- Closes a blind drive's housing from behind and hangs it on a wall bracket. x from the centre line, y up from the foot, z back from the front face.
- Housing opening: 39.3 wide, floor at y 2.5, round top about y 145.5. Posts for 2.6 x 8 tapping screws at (±16.6, 7), top z 14, and (±16.6, 137.1), top z 26.
- Battery 34 x 50 x 10.4, from y 11.6, taped on; front no nearer than z 20.
- Motor 24.4 across, axis x 6, z 22, y 70 to 101. Shaft bearing at y 145.5 ends at z 34.2.
- Gearbox above the motor: back at z 31.7; two pin bosses, 6 across, reach z 34 at (0, 128.7) and (-4.6, 112.5); the motor's flange reaches z 33.8 at y 101 to 104.
- Bracket: plate with its front face at z 37.7; four lips 14 long, z 33.8 to 35.7, outside x ±15.2, with their lower ends at y 67.5 and 108.5 in mid position. A sprung pawl at x 11.6 to 12.85, y 22, has two teeth at 2 pitch.
- The body slides 6 up and down, and lifts off upward.
- Chain pull: 44 N up at z 9.7, 93 N at a stall.
- V-0 plastic; two mould slides at most; 100,000 a year.

The motor reaches z 34.2, deeper than a flat cover would allow. So a 1.6 thick ABS plate carries a hollow spine, 30.2 wide, that rises to z 37.5 and leaves 1.7 behind the motor. A lower blister clears the shaft bearing.

The spine's sides also carry the four rails, 22 long and 1.6 thick, which run behind the bracket's lips. Their lower ends are chamfered to lead in, and stops close the upper pair.

A rack of eight saw teeth faces the pawl. Its upper flanks are square, because the chain pulls the body upward; the slopes let it click down. Eight teeth for a two-tooth pawl give seven positions, 6 each way.

The pull acts 26 in front of the rails. Two side ribs carry that moment to the lower screws: 11 deep beside the battery, 6 beside the motor. A cross rib keeps the cells off the motor.

Two mould slides run under the rails and close the open sides of the screw wells.

CAD program (FreeCAD, mm):

```python
"""Back cover."""

import math
import FreeCAD as App
import Part
from FreeCAD import Vector

SIDES = (-1, 1)
HEIGHT, WIDTH, DEPTH = 167, 43, 37.5
RADIUS = WIDTH / 2
AXIS = HEIGHT - RADIUS  # height of the output shaft
RIM = 35  # depth of the side walls
DRAFT = 0.6
RIB_DRAFT = 1
FLOOR = 2.5  # inner face of the bottom wall at the rim
SLIDE_IN = 1
PLAY = 0.2  # between moulded faces that slide
BACK_T, BACK_OUT = 1.6, 33.5
BACK_IN, BACK_R = BACK_OUT - BACK_T, 19.5
SPINE_HALF, SPINE_FROM, SPINE_TO, BLISTER_R, BLISTER_TOP = 15.1, 63, 129, 8.5, 36.4
SPINE_MOUTH = 0.8  # chamfer that clears the motor's can
TRACKS, TRACK_L, TRACK_OUT, TRACK_STOP = (66, 107), 22, 17.1, 2  # the rails for the bracket
WELL_R, WELL_WALL, WELL_FLOOR = 2.65, 1.2, 2  # sunk screw seats
RIB_T, RIB_IN, RIB_TO, RIB_DEEP, RIB_LOW, END_RIB_H = 1.2, 18.1, 118, 11, 6, 9.5
TAKE_UP = 6
HOOK_CHAMFER = 0.7
RATCHET_PITCH = 2
RATCHET_DEPTH = 1.2
RATCHET_LAND = 0.3
RACK_ROOT = 13
RACK_OUT = 14.6
PAWL_AT = 22
PAWL_TEETH = 2
TAPPING_CLEAR = 2.9
BACK_POSTS = [(side * 16.6, height, top) for height, top in ((7, 14), (137.1, 26)) for side in SIDES]
MOTOR_FACE = -44.7
CELL_L = 50
CELL_FROM = 11.6
CELL_ROOM = 0.5
UP = Vector(0, 0, 1)


def slope(degrees):
    return math.tan(math.radians(degrees))


def floor_at(z):
    """Height of the bottom wall's drafted inner face."""
    return FLOOR + (RIM - z) * slope(DRAFT)


def tapered(outline, start, end, draft):
    """An outline extruded from one depth to another, narrowing on the way.

    The outline is a function that gives the wire for an amount of shrinkage.
    """
    base = outline(0).translated(Vector(0, 0, start))
    tip = outline(abs(end - start) * slope(draft)).translated(Vector(0, 0, end))
    return Part.makeLoft([base, tip], True, True)


def tapered_polygon(corners, start, end, draft):
    """A polygon extruded upward, narrowing on the way, with cones at its inner corners."""
    area = sum(x0 * y1 - x1 * y0 for (x0, y0), (x1, y1) in zip(corners, corners[1:] + corners[:1]))
    if area < 0:
        corners = corners[::-1]
    shrink = (end - start) * slope(draft)
    lift = Vector(0, 0, end - start)
    points = [Vector(x, y, start) for x, y in corners]
    count = len(points)
    inward = []
    for i in range(count):
        along = points[(i + 1) % count] - points[i]
        inward.append(Vector(-along.y / along.Length, along.x / along.Length, 0))

    faces, arcs, tips = [], [], []
    for i, point in enumerate(points):
        before, after = inward[i - 1], inward[i]
        if before.cross(after).z > 0:
            tip = point + lift + (before + after) * (shrink / (1 + before.dot(after)))
            tips.append((tip, tip))
            arcs.append(None)
        else:
            first = point + lift + before * shrink
            last = point + lift + after * shrink
            both = before + after
            middle = point + lift + both * (shrink / both.Length)
            tips.append((first, last))
            arcs.append(Part.Arc(first, middle, last).toShape())
            angle = math.degrees(before.getAngle(after))
            faces.append(Part.makeLine(point, first).revolve(point, Vector(0, 0, -1), angle))

    top = []
    for i in range(count):
        following = (i + 1) % count
        near, far = tips[i][1], tips[following][0]
        faces.append(Part.Face(Part.makePolygon([points[i], points[following], far, near, points[i]])))
        if arcs[i]:
            top.append(arcs[i])
        top.append(Part.makeLine(near, far))
    faces.append(Part.Face(Part.makePolygon(points + points[:1])))
    faces.append(Part.Face(Part.Wire(top)))
    return Part.makeSolid(Part.makeShell(faces))


def patch(x0, x1, y0, y1, corner=0, shrink=0):
    x0, x1 = min(x0, x1) + shrink, max(x0, x1) - shrink
    y0, y1 = y0 + shrink, y1 - shrink
    if not corner:
        return Part.makePolygon([Vector(x0, y0), Vector(x1, y0), Vector(x1, y1), Vector(x0, y1), Vector(x0, y0)])
    r = corner - shrink
    return Part.Wire([
        Part.makeLine(Vector(x0 + r, y0), Vector(x1 - r, y0)),
        Part.makeCircle(r, Vector(x1 - r, y0 + r), UP, 270, 360),
        Part.makeLine(Vector(x1, y0 + r), Vector(x1, y1 - r)),
        Part.makeCircle(r, Vector(x1 - r, y1 - r), UP, 0, 90),
        Part.makeLine(Vector(x1 - r, y1), Vector(x0 + r, y1)),
        Part.makeCircle(r, Vector(x0 + r, y1 - r), UP, 90, 180),
        Part.makeLine(Vector(x0, y1 - r), Vector(x0, y0 + r)),
        Part.makeCircle(r, Vector(x0 + r, y0 + r), UP, 180, 270),
    ])


def tapered_patch(x0, x1, y0, y1, start, end, draft, corner=0):
    return tapered(lambda shrink: patch(x0, x1, y0, y1, corner, shrink), start, end, draft)


def across(x0, x1, *corners):
    """A section of heights and depths that runs across between two values of X."""
    points = [Vector(min(x0, x1), y, z) for y, z in corners]
    return Part.Face(Part.makePolygon(points + points[:1])).extrude(Vector(abs(x1 - x0), 0, 0))


def arch(radius, bottom, centre=AXIS):
    sides = Part.makePolygon([Vector(-radius, centre), Vector(-radius, bottom), Vector(radius, bottom), Vector(radius, centre)])
    return Part.Wire(sides.Edges + [Part.makeCircle(radius, Vector(0, centre), UP, 0, 180)])


def tapered_arch(radius, bottom, start, end, draft):
    return tapered(lambda shrink: arch(radius - shrink, bottom + shrink), start, end, draft)


def well_outline(x, y, radius):
    """A screw well of the back cover, open toward the side wall."""
    side = 1 if x > 0 else -1
    r = side * radius
    first = 90 if x > 0 else -90
    mouth = Part.makePolygon([Vector(x, y - r), Vector(x + side * 6, y - r), Vector(x + side * 6, y + r), Vector(x, y + r)])
    return Part.Wire([Part.makeCircle(radius, Vector(x, y), UP, first, first + 180)] + mouth.Edges)


def tapered_well(x, y, radius, start, end):
    return tapered(lambda shrink: well_outline(x, y, radius - shrink), start, end, DRAFT)


def well_core(x, y, top):
    floor = top + WELL_FLOOR
    return tapered_well(x, y, WELL_R + (BACK_OUT - floor) * slope(DRAFT), BACK_OUT, floor)


def spine(inset):
    body = tapered_patch(inset - SPINE_HALF, SPINE_HALF - inset, SPINE_FROM + inset, SPINE_TO + 3 - inset,
                         BACK_IN, DEPTH - inset, RIB_DRAFT, 3 - inset)
    if not inset:
        body = body.makeChamfer(SLIDE_IN, [e for e in body.Edges if e.CenterOfMass.z > DEPTH - 0.01])
    body = body.fuse(tapered_arch(BLISTER_R - inset, SPINE_TO - 5, BACK_IN, BLISTER_TOP - inset, RIB_DRAFT))
    if inset:
        half = SPINE_HALF - inset + SPINE_MOUTH
        body = body.fuse(tapered_patch(-half, half, SPINE_FROM + 4, AXIS + MOTOR_FACE + 2, BACK_IN, BACK_IN + 2 * SPINE_MOUTH, 45))
    return body.removeSplitter()


def rack_outline():
    """Saw teeth that face the middle: their upper flanks are square and take the chain's pull."""
    tip, first = RACK_ROOT - RATCHET_DEPTH, PAWL_AT - TAKE_UP
    flanks = [first + k * RATCHET_PITCH for k in range(2 * TAKE_UP // RATCHET_PITCH + PAWL_TEETH)]
    corners = [(RACK_OUT, first - 3), (RACK_ROOT + 0.6, first - 3)]
    for y in flanks:
        corners += [(tip, y - RATCHET_LAND), (tip, y), (RACK_ROOT, y), (RACK_ROOT, y + RATCHET_LAND)]
    return corners[:-2] + [(RACK_OUT, flanks[-1])]


def make_back_cover():
    """Closes the housing from behind"""
    bottom = floor_at(BACK_IN) + PLAY

    # Two side ribs carry the chain's moment from the spine to the lower screws; they are deep beside the battery and low beside the motor
    start = BACK_POSTS[0][1] + WELL_R + WELL_WALL / 2
    ribs = [tapered_patch(side * RIB_IN, side * (RIB_IN + RIB_T), start, RIB_TO, BACK_IN, BACK_IN - RIB_DEEP, DRAFT) for side in SIDES]
    relief = across(-RADIUS, RADIUS, (SPINE_FROM, BACK_IN - RIB_DEEP), (RIB_TO, BACK_IN - RIB_DEEP), (RIB_TO, BACK_IN - 1),
                    (RIB_TO - RIB_LOW, BACK_IN - RIB_LOW), (SPINE_FROM + RIB_DEEP - RIB_LOW, BACK_IN - RIB_LOW))
    ribs = [rib.cut(relief) for rib in ribs]

    # Screw wells, trimmed to the room between the side walls
    wells = [tapered_well(x, y, WELL_R + WELL_WALL + (BACK_IN - top) * slope(DRAFT), BACK_IN, top) for x, y, top in BACK_POSTS]
    cover = ribs[0].fuse(ribs[1:] + wells)
    cover = cover.common(tapered_arch(BACK_R, bottom, BACK_IN, 0, DRAFT))
    cover = cover.fuse(tapered_arch(BACK_R, bottom, BACK_IN, BACK_OUT, RIB_DRAFT)).removeSplitter()

    # Hollow spine over the motor and the rear bush; the bracket's rails, which lead in at their lower ends; their stops; the ratchet's rack
    cover = cover.fuse(spine(0)).removeSplitter()
    cover = cover.cut(spine(BACK_T))
    under = DEPTH - BACK_T
    for side in SIDES:
        root, edge = side * (SPINE_HALF - 1.3), side * TRACK_OUT
        for start in TRACKS:
            end = start + TRACK_L
            plan = [(root, start), (edge - side * SLIDE_IN, start), (edge, start + 1.5 * SLIDE_IN), (edge, end), (root, end)]
            ramp = across(root, edge, (start, under), (start + 1.5 * SLIDE_IN, under), (start, under + HOOK_CHAMFER))
            cover = cover.fuse(tapered_polygon(plan, under, DEPTH, RIB_DRAFT).cut(ramp))
        stop = TRACKS[1] + TRACK_L
        cover = cover.fuse(tapered_patch(root, edge + side * 0.1, stop - 0.1, stop + TRACK_STOP, BACK_OUT, DEPTH, DRAFT))
    cover = cover.fuse(tapered_polygon(rack_outline(), BACK_OUT, DEPTH, DRAFT)).removeSplitter()
    for x, y, top in BACK_POSTS:
        cover = cover.cut(well_core(x, y, top))
        cover = cover.cut(Part.makeCylinder(TAPPING_CLEAR / 2, WELL_FLOOR, Vector(x, y, top)))

    # End of the battery's bay, which keeps the cells from the motor's plug and magnet
    top = CELL_FROM + CELL_L + CELL_ROOM
    cover = cover.fuse(tapered_patch(-SPINE_HALF, SPINE_HALF, top, top + RIB_T, BACK_IN, BACK_IN - END_RIB_H, DRAFT))
    return cover.removeSplitter()


result = make_back_cover()
Part.show(result)
```
